We need the block that holds the screw bearings of an electric cylinder, between its mounting plate and its barrel. Heights are from the plate's top face, on the screw's axis.

- Plate: 40 mm bore; M5 screws come up through it on a 38 mm square into the barrel.
- Bearings: two 10 x 30 x 9, stacked from 0 to 18. Only their outer rings may be touched, so keep clear inside 25 mm diameter.
- Retainer above them: plain nose 29.6 x 5, then M33 x 1.5 up to 31.
- Rubber bumper, 36.6 mm across, resting at 31.
- Barrel: 53 mm square, end face at 24, bore 40 with a 2.5 mm deep flared mouth. A 45 x 1 O-ring seals on its face between radii 22.2 and 24.

The screw loads the bearings with 2,030 N either way. Indoor dust; 1,000 a year.

I mill it from 6061 square bar and anodise it with the fits masked. Barrel spigot, bearing seat and thread are cut in one set-up, so screw and barrel share an axis.

The seat ends on a lip with a 25 mm bore, 4 mm thick. Push shears it over π x 30 x 4 = 377 mm², only 5.4 MPa. The lip hangs below the block as a 39.8 mm pilot that centres the plate, so it costs no height.

The M33 thread starts at 18.5, beside the retainer's plain nose, so the tap's lead never has to hold. Its 31.5 mm core bore begins at 16, with a 30 degree lead-in down to the seat; the upper bearing keeps about 6 mm of full seat. The spigot is 39.95 x 10, which leaves 3.5 mm of wall outside the thread, and a 36 x 3 recess grips the bumper. The O-ring groove runs from 44 to 47 mm diameter, 0.75 deep.

The model, in OpenSCAD:

```openscad
// Bearing housing.

$fn = 96;

SIDE = 53;
SIDE_R = 4.5;
BOLT_SQUARE = 38;
HOUSING_L = 24;
SPIGOT_D = 39.95;
SPIGOT_H = 10;
PILOT_D = 39.8;
PILOT_H = 4;
ORING_ID = 45;
ORING_CORD = 1;
ORING_GROOVE_W = 1.5;
ORING_GROOVE_H = 0.75;
BUMPER_D = 36;
BUMPER_SEAT = 3;
M5_CLEAR = 5.5;
LEAD_IN = 0.5;
LEAD_IN_L = LEAD_IN / tan(30);
BEARING_OD = 30;
BEARING_W = 9;
SHOULDER_D = 25;
RETAINER_D = 33;
RETAINER_PITCH = 1.5;
RETAINER_NOSE = 5;
BEARING_TOP = 2 * BEARING_W;
HOUSING_TAP_Z = BEARING_TOP + RETAINER_NOSE - 3 * RETAINER_PITCH;  // the tap's lead ends beside the retainer's plain nose
HOUSING_CORE_Z = HOUSING_TAP_Z - 2.5;
CORNERS = [for (c = [[1, 1], [-1, 1], [-1, -1], [1, -1]]) c * BOLT_SQUARE / 2];
CHAMFER = 0.5;
eps = 0.01;

// A round boss or bore between two heights.
module disc(d, z0, z1) {
    translate([0, 0, z0])
        cylinder(d = d, h = z1 - z0);
}

// A closed outline of [diameter, z], revolved about z.
module turned(outline) {
    rotate_extrude()
        polygon([for (p = outline) [p[0] / 2, p[1]]]);
}

module ring(inner, outer, height) {
    turned([[inner, 0], [outer, 0], [outer, height], [inner, height]]);
}

// The cone that leads from a mouth at z down into a bore of d.
module funnel(d, mouth_d, z, length) {
    turned([[0, z - length], [d, z - length], [mouth_d, z], [mouth_d, z + eps], [0, z + eps]]);
}

// A square block below z = 0 with the O-ring groove in its top face, and the barrel's spigot with the bumper seat above.
module end_block(length) {
    groove_d = ORING_ID + 2 * ORING_CORD;
    difference() {
        union() {
            translate([0, 0, -length])
                linear_extrude(length)
                    difference() {
                        offset(r = SIDE_R)
                            square(SIDE - 2 * SIDE_R, center = true);
                        for (c = CORNERS)
                            translate(c)
                                circle(d = M5_CLEAR);
                    }
            turned([
                [0, -eps], [SPIGOT_D, -eps],
                [SPIGOT_D, SPIGOT_H - CHAMFER], [SPIGOT_D - 2 * CHAMFER, SPIGOT_H],
                [0, SPIGOT_H]
            ]);
        }
        translate([0, 0, -ORING_GROOVE_H])
            ring(groove_d - 2 * ORING_GROOVE_W, groove_d, ORING_GROOVE_H + eps);
        disc(BUMPER_D, SPIGOT_H - BUMPER_SEAT, SPIGOT_H + eps);
    }
}

top = HOUSING_L + SPIGOT_H;

difference() {
    union() {
        translate([0, 0, HOUSING_L])
            end_block(HOUSING_L);
        turned([
            [0, -PILOT_H], [PILOT_D - 2 * CHAMFER, -PILOT_H],
            [PILOT_D, -PILOT_H + CHAMFER], [PILOT_D, eps],
            [0, eps]
        ]);
    }
    disc(RETAINER_D, HOUSING_TAP_Z, top + eps);
    disc(RETAINER_D - RETAINER_PITCH, HOUSING_CORE_Z, top + eps);
    disc(BEARING_OD, 0, top + eps);
    funnel(BEARING_OD, BEARING_OD + 2 * LEAD_IN, HOUSING_CORE_Z, LEAD_IN_L);
    disc(SHOULDER_D, -PILOT_H - eps, top + eps);
}
```
